A toy robot's drumming arm is split level through its shoulder axis, and this is the upper half of the left one. From the arm's root on that axis, the body offers a 13.9 mm bearing reaching 7.9 mm inboard. The hand, a 24 mm ball, is centred 6.8 mm outboard and 55.1 mm ahead. A lever drives the arm through a 10 mm round plug with flats 6 mm apart; its 3 mm tongue has a 4.8 mm hole 7.4 mm outboard and 1.6 mm ahead. The drumstick points inward, 14° forward. Its 3.9 mm shaft carries a 6.2 mm barrel from 0.85 to 9.9 mm from the hand's centre, and must turn freely but never come out. A 3 mm lamp with two leads should make the hand glow. The leads leave through the root in a 3 mm sleeve, which lies in a groove in the plug's upper flat, its floor 1.5 mm above the axis. The lower half takes 2.3 mm tapping screws from below. A 90 N pull along the stick, for 10 s, puts 5.0 N·m on the root. Yearly need: 200,000.

The root decides this part. I mould the journal in one piece with the arm, 13.6 mm across, so no joint cuts across it where the 5.0 N·m acts. A solid round would see 5,000 / 247 mm³ = 20 MPa; the lever's seat raises that, so ABS must be proved in a 10 s pull test.

White ABS with 1.5 mm walls lets the hand glow. Toward the shoulder the wall grows to 2.3 mm.

A 1.5 mm rib across the hand and the hand's own wall trap the stick's barrel between them, with 0.1 mm of play round the shaft. One screw post passes through the lever's tongue and pins it. The other stands in the hand, on the wrist's side of the barrel, where it keeps the seam shut on the stick. Both have 1.9 mm pilot holes.

A notch in a forearm rib holds the lamp, and a 3.2 mm wide channel through the root lets its leads out. Everything opens toward the seam, so the half draws straight off its core.

The model, in build123d:

```python
"""Left arm top."""

import math
from build123d import *

THIN_WALL = 1.5
DRAFT = 1.0
FINE_DRAFT = 0.6
PLAY = 0.1
PILOT_D = 1.9
SCREW_HOLE_D = 2.5
BOSS_D = 4.6
WELL_D = 4.9
TUBE_D = 7.3
SEAT = 1.4
SHOULDER_X = 34.4
JOURNAL_D = 13.6
ARM_ROOT = SHOULDER_X + 0.3
ARM_R, WRIST_R, ELBOW_R, ELBOW_TURN = 8.2, 7, 12, 97
FOREARM, HAND_D = 42, 24
STICK_TURN = 14
STICK_D = 3.9
ELBOW_WALL, PLUG_D, PLUG_T, LEAD_WAY_W = 2.3, 10, 6, 3.2  # the lever's plug fills the arm's journal
TONGUE_SCREW, TONGUE_T, WRIST_LAMP = (7.4, 1.6), 3, 31
HAND_SCREW = (2.4, -6.9)  # along and across the stick, on the wrist's side of its barrel: it keeps the hand shut on the stick
HAND_RIB_T = 1.5
LEVER_X = 23.8
LEVER_T = 3
SLEEVE_D = 3


def sin(degrees):
    return math.sin(math.radians(degrees))


def cos(degrees):
    return math.cos(math.radians(degrees))


def outline(corners, mirrored=False, grow=0):
    """A face through corners (x, y) or (x, y, radius); mirrored: they are its right half."""
    if mirrored:
        corners = [*corners, *[(-c[0], *c[1:]) for c in corners[::-1]]]
    points = [Vector(*c[:2]) for c in corners]
    if sum(a.cross(b).Z for a, b in zip(points, points[1:] + points[:1])) < 0:
        corners, points = corners[::-1], points[::-1]
    ends, edges = [], []
    for k, here in enumerate(points):
        come, go = (here - points[k - 1]).normalized(), (points[(k + 1) % len(points)] - here).normalized()
        turn = math.atan2(come.cross(go).Z, come.dot(go))
        here += (come + go).normalized().cross(Vector(0, 0, 1)) * (grow / math.cos(turn / 2))
        radius = max(corners[k][2] + math.copysign(1, turn) * grow, 0.4) if len(corners[k]) > 2 else 0
        reach = radius * abs(math.tan(turn / 2))
        ends.append((here - come * reach, here + go * reach, come))
    for k, (start, end, come) in enumerate(ends):
        edges.append(Edge.make_line(ends[k - 1][1], start))
        if (end - start).length > 1e-6:
            edges.append(Edge.make_tangent_arc(start, come, end))
    return Face(Wire(edges))


def rectangle(x0, x1, y0, y1, radius=0, grow=0):
    return outline([(x, y, radius) if radius else (x, y) for x, y in ((x0, y0), (x1, y0), (x1, y1), (x0, y1))], grow=grow)


def prism(shape, wide, narrow, draft=DRAFT):
    """The face, true at z = wide, drawn in by the draft toward z = narrow."""
    face, way = shape.faces()[0], Vector(0, 0, abs(narrow - wide))
    face = face if face.normal_at().Z > 0 else -face
    solid = Solid.extrude_taper(face, way, draft) if draft else Solid.extrude(face, way)
    return Pos(0, 0, wide) * (solid if narrow > wide else solid.mirror(Plane.XY))


def post(x, y, d, tip, root, draft=FINE_DRAFT):
    """A boss or hole along z: d across at its tip, growing by the draft toward its root."""
    at, length = Plane((x, y, tip), x_dir=(1, 0, 0), z_dir=(0, 0, root - tip)), abs(root - tip)
    return Solid.make_cone(d / 2, d / 2 + length * sin(draft) / cos(draft), length, at) if draft else Solid.make_cylinder(d / 2, length, at)


def pilot(x, y, mouth, end, d=PILOT_D, lead=0.3):
    """A tapping screw's hole along z, with a lead-in, drawn in by the draft."""
    way, r = math.copysign(1, end - mouth), d / 2
    floor_r = r - abs(end - mouth) * sin(FINE_DRAFT)
    return Pos(x, y, 0) * turned([(0, mouth - way * 0.5), (r + lead, mouth - way * 0.5), (r + lead, mouth), (r, mouth + way * lead), (floor_r, end), (0, end)])


def turned(profile, angle=360):
    """A body about z from corners (radius, z) or (radius, z, fillet)."""
    return Solid.revolve(Plane.XZ * outline(profile), angle, Axis.Z)


ELBOW = Vector(ELBOW_R * sin(ELBOW_TURN), -ELBOW_R * (1 - cos(ELBOW_TURN)))
FOREARM_WAY = Vector(cos(ELBOW_TURN), -sin(ELBOW_TURN))
HAND = ELBOW + FOREARM_WAY * FOREARM
ARM_SCREWS = [Vector(TONGUE_SCREW[0], -TONGUE_SCREW[1]), HAND + Vector(HAND_SCREW).rotate(Axis.Z, 180 + STICK_TURN)]
ARM_SEATS = (TONGUE_T / 2 + SEAT, 2.8)
STICK_PLACE = Pos(HAND) * Rot(0, 0, 180 + STICK_TURN)
FOREARM_PLACE = Pos(ELBOW) * Rot(0, 0, -ELBOW_TURN)
JOURNAL_END = LEVER_X + LEVER_T - ARM_ROOT


def about_x(profile, angle=180):
    return Solid.revolve(outline(profile), angle, Axis.X)


def arm_body(inset=0):
    """The upper half of shoulder, elbow, forearm and ball hand."""
    hand, wrist, elbow = HAND_D / 2 - inset, WRIST_R - inset, ARM_R - inset * ELBOW_WALL / THIN_WALL
    with BuildPart() as arm:
        with BuildSketch(Plane.YZ):
            Circle(elbow)
            split(bisect_by=Plane.XZ, keep=Keep.BOTTOM)
        revolve(axis=Axis((0, -ELBOW_R, 0), (0, 0, -1)), revolution_arc=ELBOW_TURN)
        with BuildSketch(mode=Mode.PRIVATE) as forearm:
            with BuildLine():
                cuff = (FOREARM - math.sqrt(hand**2 - wrist**2), wrist)
                Polyline((FOREARM + hand, 0), (0, 0), (0, elbow), cuff)
                ThreePointArc(cuff, (FOREARM, hand), (FOREARM + hand, 0))
            make_face()
        add(FOREARM_PLACE * Solid.revolve(forearm.face(), 180, Axis.X))
    return arm.solid()


def drafted_end(x):
    """Cuts an arm half off inboard of x, with draft."""
    return Pos(x, 0) * Rot(0, FINE_DRAFT, 0) * prism(rectangle(-2, 0, -10, 10), 10, -1, 0)


def lever_plug(x0, x1, grow=0):
    """Round with two flats, which carry the arm's torque."""
    with BuildPart() as plug:
        with BuildSketch(Plane.YZ.offset(x0)):
            Circle(PLUG_D / 2 + grow)
            Rectangle(2 * PLUG_D, PLUG_T + 2 * grow, mode=Mode.INTERSECT)
        extrude(amount=x1 - x0)
    return plug.solid()


def arm_notches(upper):
    """Seats for the lever's plug, the lamp and the stick, and in the upper half a way for the lamp's leads."""
    x0, x1 = JOURNAL_END - 1, ELBOW_WALL + 0.8
    lamp = FOREARM_PLACE * about_x([(WRIST_LAMP - 2, 0), (WRIST_LAMP - 2, 1.53), (WRIST_LAMP + 2, 1.53), (WRIST_LAMP + 2, 0)], 360)
    stick = STICK_PLACE * about_x([(-2, 0), (-2, STICK_D / 2 + PLAY), (HAND_D / 2 + 1, STICK_D / 2 + PLAY), (HAND_D / 2 + 1, 0)], 360)
    leads = prism(rectangle(x0, x1, -LEAD_WAY_W / 2, LEAD_WAY_W / 2), PLUG_T / 2 - 1, TONGUE_T / 2 + SLEEVE_D + PLAY, FINE_DRAFT)
    return [lever_plug(x0, x1, 0.02), lamp, stick, *[leads] * upper]


def arm_wells():
    return [post(p.X, p.Y, WELL_D - 0.3, z, 12) + post(p.X, p.Y, SCREW_HOLE_D, z - 1.8, z + 1, 0) for p, z in zip(ARM_SCREWS, ARM_SEATS)]


upper = True

(x0, y0, _), (x1, y1, _) = ARM_SCREWS
with BuildPart() as hollow:
    add(arm_body(THIN_WALL))
    root_wall = prism(rectangle(-2, ELBOW_WALL + 0.15, -10, 10), 10, -1, FINE_DRAFT)
    lamp_rib = FOREARM_PLACE * prism(rectangle(WRIST_LAMP - 0.75, WRIST_LAMP + 0.75, -9, 9), 10, -1, FINE_DRAFT)
    stick_rib = STICK_PLACE * prism(rectangle(-HAND_RIB_T / 2, HAND_RIB_T / 2, -HAND_D / 2, HAND_D / 2), HAND_D / 2, -1, FINE_DRAFT)
    if upper:
        posts = [post(x, y, BOSS_D, 1, HAND_D / 2) for x, y, _ in ARM_SCREWS]
    else:
        posts = [post(x0, y0, TUBE_D - 0.3, TONGUE_T / 2, 9), post(x1, y1, TUBE_D - 0.3, -1, HAND_D / 2)]
    add([root_wall, lamp_rib, stick_rib, *posts], mode=Mode.SUBTRACT)
with BuildPart() as half:
    add(arm_body())
    add(drafted_end(0), mode=Mode.SUBTRACT)
    # The journal is of a piece with the arm
    add(about_x([(JOURNAL_END, 0), (JOURNAL_END, JOURNAL_D / 2), (1, JOURNAL_D / 2), (1, 0)]))
    add([hollow.part, drafted_end(JOURNAL_END + 0.05)], mode=Mode.SUBTRACT)
    add(arm_notches(upper), mode=Mode.SUBTRACT)
    if upper:
        add([post(x, y, BOSS_D - 0.1, -TONGUE_T / 2, 1.5) for x, y, _ in ARM_SCREWS])
        add([pilot(x, y, -TONGUE_T / 2, 6.5) for x, y, _ in ARM_SCREWS], mode=Mode.SUBTRACT)
    else:
        add([*arm_wells(), post(x1, y1, WELL_D - 0.2, TONGUE_T / 2, -1)], mode=Mode.SUBTRACT)

result = half.part
```
